The skids of our model submarine are plastic tubes that must fill with water completely, since trapped air would spoil the trim. You are designing their front ends, two in all.

Datum: the tube's front end on its axis; z forward, y up. The tube is 9 mm outside and 5.5 mm inside, and the nose stays in it for good. A rubber plug for the ballast starts 14 mm inside the tube.

The boat is lowered in tail first. Water comes in from the far end, and the air collects at your end and must get out on top. There, at z = 4, a thumb screw with M3 thread, 4.6 mm long under a 5.6 mm head, closes the vent; its head seats at y = 3.8 and it points straight down. With the screw in, water must still pass through the nose. It should look like polished metal.

Air and water need separate ways, because the screw must close one and leave the other open. Two holes run forward from the spigot. The upper, 1.5 mm at y = 1.25, ends in the screw's hole, so air leaves when the screw is out and the thread blocks it when in. The lower, 1.8 mm at y = -1.1, runs on to three 1.4 mm holes in the round front. The screw's tip reaches y = -0.8 and leaves most of it free.

For two round pieces, turning is the simple way; the holes are then drilled in a jig, and the seat milled and tapped. ABS takes the nickel plating that gives the metal look.

The spigot is 5.3 mm across, for glue in the 5.5 mm bore, and 7 mm long, well clear of the ballast plug. Both ways leave 0.65 mm of wall there. The nose is 12.5 mm long and ends in a half ball. A 6 mm flat takes the screw's head.

CAD program (CadQuery, mm):

```python
"""Skid nose. Along z from the tube's end; its y is up. Lowered into the water tail first, the skid fills from its far end and lets its air out here."""

import math
import cadquery as cq

LEAD_IN = 0.4  # chamfer on spigots
DRILL_POINT = 118


def sin(degrees):
    return math.sin(math.radians(degrees))


def cos(degrees):
    return math.cos(math.radians(degrees))


def tan(degrees):
    return math.tan(math.radians(degrees))


SKID_D = 9
NOSE_L, NOSE_HOLE_D, NOSE_HOLE_ANGLE = 12.5, 1.4, 32
NOSE_SPIGOT_D, NOSE_SPIGOT_L, NOSE_HOLE_L = 5.3, 7, 4
NOSE_BORE, NOSE_BORE_L, NOSE_BORE_Y = 1.8, 15.5, -1.1  # the water way, low, to the flood holes
AIR_WAY, AIR_WAY_L, AIR_WAY_Y = 1.5, 10.5, 1.25  # from the tube's crown to the vent screw
VENT_AT = 4
VENT_FLAT = 3.8
VENT_HEAD_H = 2.5
VENT_THREAD = 3
VENT_PITCH = 0.5
VENT_SEAT_D, VENT_TAP_L, VENT_DRILL_L = 6, 5.4, 6.2


def drilled(diameter, depth, plane):
    """The room that a twist drill leaves, from the plane down."""
    hole = (
        cq.Workplane("XZ")
        .polyline([(0, 0), (0, -depth - diameter / 2 / tan(DRILL_POINT / 2)), (diameter / 2, -depth), (diameter / 2, 0)])
        .close()
        .revolve(360, (0, 0, 0), (0, 1, 0))
    )
    return cq.Workplane(obj=hole.val().moved(plane.location))


def flood_holes():
    """Mouth and outward direction of each hole in the skid nose."""
    ways = [cq.Vector(sin(NOSE_HOLE_ANGLE) * cos(a), sin(NOSE_HOLE_ANGLE) * sin(a), cos(NOSE_HOLE_ANGLE)) for a in (90, 210, 330)]
    return [(cq.Vector(0, 0, NOSE_L - SKID_D / 2) + way * (SKID_D / 2), way) for way in ways]


spigot_r, centre = NOSE_SPIGOT_D / 2, NOSE_L - SKID_D / 2
nose = (
    cq.Workplane("XZ")
    .polyline([(0, NOSE_L), (0, -NOSE_SPIGOT_L), (spigot_r - LEAD_IN, -NOSE_SPIGOT_L), (spigot_r, LEAD_IN - NOSE_SPIGOT_L), (spigot_r, 0), (SKID_D / 2, 0), (SKID_D / 2, centre)])
    .threePointArc((SKID_D / 2 * cos(45), centre + SKID_D / 2 * sin(45)), (0, NOSE_L))
    .close()
    .revolve(360, (0, 0, 0), (0, 1, 0))
)

for diameter, depth, y in ((NOSE_BORE, NOSE_BORE_L, NOSE_BORE_Y), (AIR_WAY, AIR_WAY_L, AIR_WAY_Y)):
    nose = nose.cut(drilled(diameter, depth, cq.Plane((0, y, -NOSE_SPIGOT_L), (1, 0, 0), (0, 0, -1))))

for mouth, way in flood_holes():
    nose = nose.cut(drilled(NOSE_HOLE_D, NOSE_HOLE_L, cq.Plane(mouth, normal=way)))

vent = cq.Plane((0, VENT_FLAT, VENT_AT), (1, 0, 0), (0, 1, 0))
nose = (
    nose.cut(cq.Workplane(vent).circle(VENT_SEAT_D / 2).extrude(VENT_HEAD_H))
    .cut(drilled(VENT_THREAD - VENT_PITCH, VENT_DRILL_L, vent))
    .cut(cq.Workplane(vent).circle(VENT_THREAD / 2).extrude(-VENT_TAP_L))
)

result = nose
```
